The lower half of a weatherproof case holds a satellite receiver and compass on a drone's mast, so it must not disturb a magnetic field. From the centre of the case's underside, z up, the 50 mm square board, its corners rounded to 5 mm, lies at z 7 to 8.6 on screws at x and y ±21, 2.2 x 9.5 mm, which come from below and go on into the cover; the cover is 62 mm square outside and 58.8 inside, its skirt ends at z 6.8, and a ledge in it presses a 3 mm foam ring to 2.15 mm at z 12.15. The mast's rod is 3.5 mm round up to z 1, then a 2.46 mm square up to z 4; a 2.8 mm lead drops out at y 10; and 150 are needed a year in rain and sun.

Nylon is non-magnetic, and at 150 a year printing from PA12 powder needs no mould. It also allows the undercut here: the room is 58.8 mm wide near the floor and narrows to 52.2 mm inside the rim.

That rim keeps water out. It is 3 mm wide and stands inside the cover's skirt with 0.3 mm of play. Its top is at z 10, above the board, and gives the foam its seat. The outer wall ends at z 6.5, just under the skirt.

A central boss, 8.4 mm across, reaches 5 mm below the floor. It takes the rod in a 3.7 mm bore and then a 2.5 mm square, which keeps the compass in line: it leaves the rod 0.04 mm, and so lets it turn by 1 degree at most. Powder printing can't hold that, since it strays by some 0.2 mm either way: if the square were printed at 2.5 mm, the rod might not go in, or might turn by up to 6 degrees. So the square is printed at 2.2 mm, comes out at 2.0 to 2.4 mm, and is broached right through to 2.5 mm. The model shows it broached, and the print file is made with the square set to 2.2 mm. Four posts carry the board at z 7, and 5 mm recesses sink the screw heads by 4 mm. The floor is 1.6 mm thick, with a 4 mm hole for the lead and two of 2 mm through which the case breathes.

The model, in CadQuery:

```python
"""Receiver base. Its rim stands up inside the cover's skirt, higher than the board."""

import cadquery as cq

MAST_PIVOT_Z = 14
STEM_FLOOR = 8
ROD_L = 60
ROD_SQUARE_L = 3
SEAT_SQUARE = 2.5  # as broached; set it to 2.2 for the print file
CASE_SEAT = 3.7
CASE_W = 62
CASE_R = 11
CASE_Z = 78
CASE_SEAM = 8
CASE_WALL = 1.6
CASE_BEAD = (0.6, 1.2)
CASE_LAP, CASE_RIM_W, CASE_RIM_Z = 0.3, 3, 10  # the cover's skirt hangs outside the base's rim with this play
CASE_DRAIN_D = 2
CASE_DRAIN_X = 24
CASE_BOSS_D, CASE_BOSS_L, CASE_SCREW, CASE_WAY_Y, CASE_WAY_D, GNSS_Z = 8.4, 5, 21, 10, 4, 7


def four(x, y):
    return [(i * x, j * y) for j in (-1, 1) for i in (-1, 1)]


def rod_seat(d, depth, square_depth):
    """Round where the rod's shoulder stands."""
    square = cq.Workplane("XY").rect(SEAT_SQUARE, SEAT_SQUARE).extrude(square_depth)
    return cq.Workplane("XY").circle(d / 2).extrude(depth).union(square)


RIM_OUT = CASE_WALL + CASE_LAP  # the base's rim, inward from the case's side
RIM_IN = RIM_OUT + CASE_RIM_W
Z_SKIRT = CASE_SEAM - CASE_BEAD[1]
Z_LEDGE = Z_SKIRT - CASE_LAP
CASE_SHOULDER, CASE_BOSS_TOP = MAST_PIVOT_Z + STEM_FLOOR + ROD_L - ROD_SQUARE_L - CASE_Z, GNSS_Z - 1


def case_plan(inset, z=0):
    plan = cq.Sketch().rect(CASE_W - 2 * inset, CASE_W - 2 * inset).vertices().fillet(CASE_R - inset)
    return cq.Workplane("XY", origin=(0, 0, z)).placeSketch(plan)


base = (
    case_plan(0).extrude(Z_LEDGE)
    .faces("<Z").edges().fillet(1.2)
    .union(case_plan(RIM_OUT, Z_LEDGE).extrude(CASE_RIM_Z - Z_LEDGE))
    .cut(case_plan(CASE_WALL, CASE_WALL).extrude(Z_LEDGE - 2 * CASE_WALL))
    .cut(case_plan(RIM_IN, CASE_WALL).extrude(CASE_RIM_Z))
)

mast_boss = (
    cq.Workplane("XY")
    .circle(CASE_BOSS_D / 2)
    .extrude(CASE_BOSS_L + CASE_BOSS_TOP)
    .cut(rod_seat(CASE_SEAT, CASE_BOSS_L + CASE_SHOULDER, CASE_BOSS_L + CASE_BOSS_TOP))
    .translate((0, 0, -CASE_BOSS_L))
)
seat = rod_seat(CASE_SEAT, CASE_BOSS_L + CASE_SHOULDER, CASE_BOSS_L + CASE_BOSS_TOP).translate((0, 0, -CASE_BOSS_L))
base = base.union(mast_boss).cut(seat)

screws = cq.Workplane("XY").pushPoints(four(CASE_SCREW, CASE_SCREW))
base = base.union(screws.circle(CASE_BOSS_D / 2).extrude(GNSS_Z))
base = base.cut(screws.circle(5 / 2).extrude(GNSS_Z - 3))

top = cq.Workplane("XY", origin=(0, 0, CASE_RIM_Z))
base = base.copyWorkplane(top).pushPoints(four(CASE_SCREW, CASE_SCREW)).hole(2.6)
base = base.copyWorkplane(top).pushPoints([(0, CASE_WAY_Y)]).hole(CASE_WAY_D)
base = base.copyWorkplane(top).pushPoints([(-CASE_DRAIN_X, 0), (CASE_DRAIN_X, 0)]).hole(CASE_DRAIN_D)

result = base
```
